Under a foam toy airplane, one part closes the belly, carries the electronics and frames the battery door. Datum: x right, y toward the nose, z up from the foam flat that it is glued to.

- The flat is about 30 mm wide; a gear socket begins at y = 126.
- The board goes up through an opening in the 3 mm foam floor, from y = -18 to 49. It is 24.3 mm wide at the flat and 24 mm at z = 3.
- Board: 23 x 56 x 0.8 mm, centred at y = 12, its underside at z = 4.3. Tapping screws 1.4 x 4 mm at (0, -12.5) and (3.3, 8.7).
- Switch lever 2 x 1.5 mm at (0, 4.5), moving 2 mm along x. A 3 mm light at (8.5, 5).
- Door: 22.6 mm wide, from y = 52 to 115.8. Its 2 mm pins lie at y = 52, z = -2.1, and reach x = ±14. They are fitted from outside after gluing.
- The door's latch hooks 0.8 mm over the front edge of the door's opening; its tab hangs 2.2 mm below the door, and grass must not open it.
- At most two side slides in the mould.
- 100,000 a year.

ABS glues well and keeps its shape, so the part is a 1 mm plate, 29 x 146 mm, with everything else moulded on.

The door's opening, 23.1 x 64.4 mm, leaves strips barely 3 mm wide beside it. A 0.4 mm bead stiffens each. The door's pins sit in cradles of 2.2 mm bore with a 1.75 mm throat, open to the outside, so the 2 mm pins snap in after gluing. The plate closes the cradles toward the foam and keeps glue out. Their lips have no room to spring off the steel, and this is where the two slides go.

Two posts with 1.1 mm pilot holes take the board's screws. Four ribs support its edges and also centre the plate in the belly opening.

A U-shaped rim 2.6 mm high stands just ahead of the latch's tab. It stands 0.4 mm deeper than the tab and keeps grass off, with room for a fingertip.

CAD program (CadQuery, mm):

```python
"""Belly plate. The brief's z = 0, the foam flat, is z = -18.5 here."""

import math
import cadquery as cq

OPENING_DRAFT = 3
DRAFT = 1
WALL = 1
BELLY_Z = -18.5  # the flat that the belly plate and the gear sockets are glued to
BOARD_BAY = (11.9, -18, 49, -14)
PLATE_HALF, PLATE_REAR, PLATE_FRONT, PLATE_ROUND = 14.5, -22, 124, 4
DOOR_HALF, HINGE_Y, DOOR_FRONT, DOOR_GAP = 11.3, 52, 115.8, 0.25
PIN_D = 2
PIN_PLAY = 0.1
RAIL_BEAD = 0.4
CRADLE_THROAT, CRADLE_DEPTH = 1.75, 1.3  # the pins snap in from outside, once the plate is glued
HINGE_Z = BELLY_Z - WALL - PIN_PLAY - PIN_D / 2  # outside the plate, so that the door folds right back
GUARD_HALF, GUARD_FRONT, GUARD_HIGH, GUARD_ROUND = 6, 121.5, 2.6, 3  # inside of the rim that keeps grass off the latch's tab
BOARD_Y = 12
BOARD_Z = -14.2
BOARD_SCREWS = [(0, -24.5), (3.3, -3.3)]
POST_D = 3.4
PILOT_D = 1.1
PILOT_DEPTH = 4
REST_Y, REST_IN = (-20, 20), 10  # ribs under the board's edges
SWITCH_AT = (0, -7.5)
LEVER_SIZE, LEVER_TRAVEL = (2, 1.5, 3), 2
LED_AT = (8.5, -7)
LED_D = 3


def slope(degrees):
    return math.tan(math.radians(degrees))


def oblong(half, rear, front, z, radius=0, x=0):
    """A level rectangle."""
    sketch = cq.Sketch().rect(2 * half, front - rear)
    if radius:
        sketch = sketch.vertices().fillet(radius).reset()
    return sketch.moved(cq.Location((x, (rear + front) / 2, z)))


def drafted(half, rear, front, z, to, draft, radius=0, x=0):
    """A block with that outline at z, which widens by the draft on its way to the other height."""
    more = abs(to - z) * slope(draft)
    outlines = [oblong(half + m, rear - m, front + m, h, radius and radius + m, x) for m, h in ((0, z), (more, to))]
    return cq.Workplane("XY").placeSketch(*outlines).loft(ruled=True)


def on_board(spot):
    return spot[0], spot[1] + BOARD_Y


outside, high, cradle = BELLY_Z - WALL, BOARD_Z - BELLY_Z, PIN_D / 2 + PIN_PLAY
throat, foot = CRADLE_THROAT / 2, HINGE_Z - CRADLE_DEPTH
lip = -math.sqrt(cradle**2 - throat**2)
plate = drafted(PLATE_HALF - 0.1, PLATE_REAR + 0.1, PLATE_FRONT - 0.1, outside, BELLY_Z, 5, PLATE_ROUND)

# stiff rails beside the door, and cradles for its pins, which are shut toward the glue
plate = plate.union(drafted(PLATE_HALF - 0.3, HINGE_Y + 4, DOOR_FRONT, outside - RAIL_BEAD, outside, 10))
plate = plate.union(drafted(PLATE_HALF - 0.3, HINGE_Y - cradle - WALL, HINGE_Y + cradle + WALL, foot, outside, DRAFT))
pin_way = (
    cq.Workplane("YZ", origin=(0, HINGE_Y, HINGE_Z))
    .moveTo(-throat, lip)
    .lineTo(-cradle, -CRADLE_DEPTH)
    .lineTo(cradle, -CRADLE_DEPTH)
    .lineTo(throat, lip)
    .threePointArc((0, cradle), (-throat, lip))
    .close()
    .extrude(PLATE_HALF, both=True)
)
plate = plate.cut(pin_way)

# the guard round the latch's tab, with room for a fingertip
plate = plate.union(
    drafted(GUARD_HALF + WALL, DOOR_FRONT - 2 * GUARD_ROUND, GUARD_FRONT + WALL, outside - GUARD_HIGH, outside, 10, GUARD_ROUND + WALL)
)
plate = plate.cut(
    drafted(GUARD_HALF, DOOR_FRONT - 2 * GUARD_ROUND, GUARD_FRONT, outside, outside - GUARD_HIGH, OPENING_DRAFT, GUARD_ROUND)
)
doorway = oblong(DOOR_HALF + DOOR_GAP, HINGE_Y - DOOR_GAP - PIN_PLAY, DOOR_FRONT + DOOR_GAP, HINGE_Z)
plate = plate.cut(cq.Workplane("XY").placeSketch(doorway).extrude(5, both=True))
fold = oblong(DOOR_HALF + DOOR_GAP, HINGE_Y - 5, HINGE_Y, outside)
plate = plate.cut(cq.Workplane("XY").placeSketch(fold).extrude(-5))

# posts and rests of the board; the rests also centre the plate in the bay
screws = [on_board(spot) for spot in BOARD_SCREWS]
plate = plate.union(
    cq.Workplane("XY", origin=(0, 0, BELLY_Z))
    .pushPoints(screws)
    .circle(POST_D / 2 + high * slope(DRAFT))
    .extrude(high, taper=DRAFT)
)
plate = (
    plate.copyWorkplane(cq.Workplane("XY", origin=(0, 0, BOARD_Z)))
    .pushPoints(screws)
    .cskHole(PILOT_D, PILOT_D + 0.6, 90, depth=PILOT_DEPTH)
)
half = (BOARD_BAY[0] + 0.3 - REST_IN) / 2
for y, side in ((y + BOARD_Y, side) for y in REST_Y for side in (1, -1)):
    plate = plate.union(drafted(half, y - WALL / 2, y + WALL / 2, BOARD_Z, BELLY_Z, DRAFT, 0, side * (REST_IN + half)))
plate = plate.cut(
    cq.Workplane("XY", origin=(*on_board(SWITCH_AT), BELLY_Z))
    .rect(LEVER_SIZE[0] + LEVER_TRAVEL + 1, LEVER_SIZE[1] + 1)
    .extrude(-WALL)
    .edges("|Z")
    .fillet(0.5)
)
plate = plate.cut(
    cq.Workplane("XY", origin=(*on_board(LED_AT), BELLY_Z))
    .circle(LED_D / 2 + 0.3)
    .extrude(-WALL)
)

result = plate
```
